This part holds a touch screen on the head of a vehicle's mast. The mast ends in a metal block with an upright rear face. Two M5 threads in that face, 40 mm apart on a level line, are yours to use; the block's top edge is 12 mm above them. Take the point midway between the threads as datum.

The screen weighs 0.38 kg and has a VESA 75 pattern, M4. The pattern's centre lies 97.6 mm above the datum and 1.6 mm outward from the face. The screen's back leans 15°, its top toward the mast. A plug sits in the middle of the back, and its lead leaves straight out.

Two uprights beside the block leave 100 mm between them. A user may press the screen's top edge, about 155 mm above the datum, with 30 N. Indoors; 200 a year.

The screen leans across the line of the block's face, so a straight plate cannot reach it. I fold one strip of 2 mm DC01 steel: a foot flat on the block, a short shelf outward just above the block's top, and a plate that leans back at 15° along the screen.

The strip is 96 mm wide, which passes between the uprights with 2 mm on each side. A 30 N press at the top edge gives 4.65 Nm at the screw line. Less the two 5.5 mm holes, 85 mm of width remains with 57 mm³, so the stress is 82 MPa.

Four 4.5 mm holes match the VESA pattern. Between them a 50 x 56 mm window clears the plug and gives room for fingers. Laser cutting and two folds need no tool of their own; zinc plating protects the steel.

CAD program (build123d, mm):

```python
"""Screen bracket. The datum midway between the threads lies at (0, -25, 13); outward from the block's face is -y, and up is +z."""

from collections import namedtuple
from math import cos, radians, sin, tan
from build123d import *

MAST_D = 50
HEAD_WALL = 3
FACE_Y, FACE_Z, TILT = 62, 44, 15
SCREEN_Z = 115
SCREEN_T = 12
SCREEN_GAP = 2
VESA = 75
BRACKET_W, BRACKET_T, BRACKET_FOOT, BRACKET_SCREW = 96, 2, 4, (20, 13)
BRACKET_Z = (29, 29, 156)
CLEARANCE = {3: 3.4, 4: 4.5, 5: 5.5, 6: 6.6, 8: 9}
X, Y, Z = Vector(1, 0, 0), Vector(0, 1, 0), Vector(0, 0, 1)
SIDES = (1, -1)
ON_BASE = (Align.CENTER, Align.CENTER, Align.MIN)
CUT = Mode.SUBTRACT
Drill = namedtuple("Drill", "at along d depth kind sink", defaults=("plain", 0))


def seat(at, out):
    """A place on a face whose normal is out."""
    out = Vector(out).normalized()
    return Location(Plane(origin=at, x_dir=X if abs(out.Z) > 0.999 else Z.cross(out), z_dir=out))


def both(half):
    return -half, half


def peg(d, zs, places=((0, 0),), plane=Plane.XY, mode=Mode.ADD):
    with Locations(*[plane.location * Pos(x, y, min(zs)) for x, y in places]):
        Cylinder(d / 2, abs(zs[1] - zs[0]), align=ON_BASE, mode=mode)


def slab(w, h, r, zs, places=((0, 0),), plane=Plane.XY, mode=Mode.ADD):
    """A rectangle with round corners, extruded; r of half its height makes a slot."""
    with BuildSketch(plane.offset(zs[0])) as outline:
        with Locations(*places):
            SlotOverall(w, h) if r == h / 2 else RectangleRounded(w, h, r)
    extrude(outline.sketch, zs[1] - zs[0], dir=plane.z_dir, mode=mode)


def turned(*profile, plane=Plane.XY, mode=Mode.ADD):
    """A revolve of the closed profile [(diameter, z), ...] about the plane's normal."""
    with BuildSketch(Plane(plane.origin, plane.x_dir, -plane.y_dir)) as section:
        Polygon(*[(d / 2, z) for d, z in profile], align=None)
    revolve(section.sketch, Axis(plane.origin, plane.z_dir), mode=mode)


def holes(kind, d, depth, along, places, sink=0):
    return [Drill(Vector(p), Vector(along), d, depth, kind, sink) for p in places]


def drill(drills):
    """Plain, tapped, reamed and countersunk holes; a blind one ends in the drill's point."""
    for h in drills:
        mouth = [(h.sink, 0), (h.d, (h.sink - h.d) / 2)] if h.sink else [(h.d, 0)]
        tip = h.depth + 0.3 * h.d * ("blind" in h.kind)
        turned((0, 0), *mouth, (h.d, h.depth), (0, tip), plane=Plane(seat(h.at, h.along)), mode=CUT)


def bent_strip(points, t):
    """The section of a sheet folded along a middle line, with an inside radius of one thickness."""
    with BuildLine() as middle:
        FilletPolyline(*points, radius=1.5 * t)
    one_face = Wire(middle.line.edges()).offset_2d(t / 2, side=Side.LEFT, closed=False)
    both_faces = Wire(middle.line.edges()).offset_2d(t / 2, side=Side.RIGHT, closed=False)
    ends = [(a, min((both_faces @ 0, both_faces @ 1), key=lambda b: (b - a).length)) for a in (one_face @ 0, one_face @ 1)]
    return Face(Wire([*one_face.edges(), *both_faces.edges(), *(Edge.make_line(a, b) for a, b in ends)]))


def fold(plane, points, t, span):
    """A folded strip drawn on the plane, over the span along its normal."""
    extrude(plane.offset(span[0]) * bent_strip(points, t), span[1] - span[0], dir=plane.z_dir)


def face_y(z, depth=0):
    """How far a screen face stands from the mast's axis, or a plane so deep behind it."""
    return FACE_Y - (z - FACE_Z) * tan(radians(TILT)) - depth / cos(radians(TILT))


REAR_SCREEN = Plane((0, -face_y(SCREEN_Z), SCREEN_Z), X, (0, -cos(radians(TILT)), sin(radians(TILT)))).location
SCREEN_FRONT = HEAD_WALL + SCREEN_GAP
SCREEN_BACK = SCREEN_FRONT + SCREEN_T
VESA_HOLES = [(x, y) for x in both(VESA / 2) for y in both(VESA / 2)]
screen = REAR_SCREEN
setback = 0
heights = BRACKET_Z

leg, knee, top = heights
foot, depth = -(MAST_D + BRACKET_T) / 2, SCREEN_BACK + BRACKET_T / 2
plate = (-SCREEN_BACK - BRACKET_T, -SCREEN_BACK)
with BuildPart() as bracket:
    fold(Plane.YZ, [(foot, BRACKET_FOOT), (foot, leg), *((setback - face_y(z, depth), z) for z in (knee, top))], BRACKET_T, both(BRACKET_W / 2))
    peg(CLEARANCE[4], plate, VESA_HOLES, Plane(screen), CUT)
    slab(50, 56, 8, plate, plane=Plane(screen), mode=CUT)
    drill(holes("plain", CLEARANCE[5], BRACKET_T, -Y, [(s * BRACKET_SCREW[0], -MAST_D / 2, BRACKET_SCREW[1]) for s in SIDES]))

result = bracket.part
```
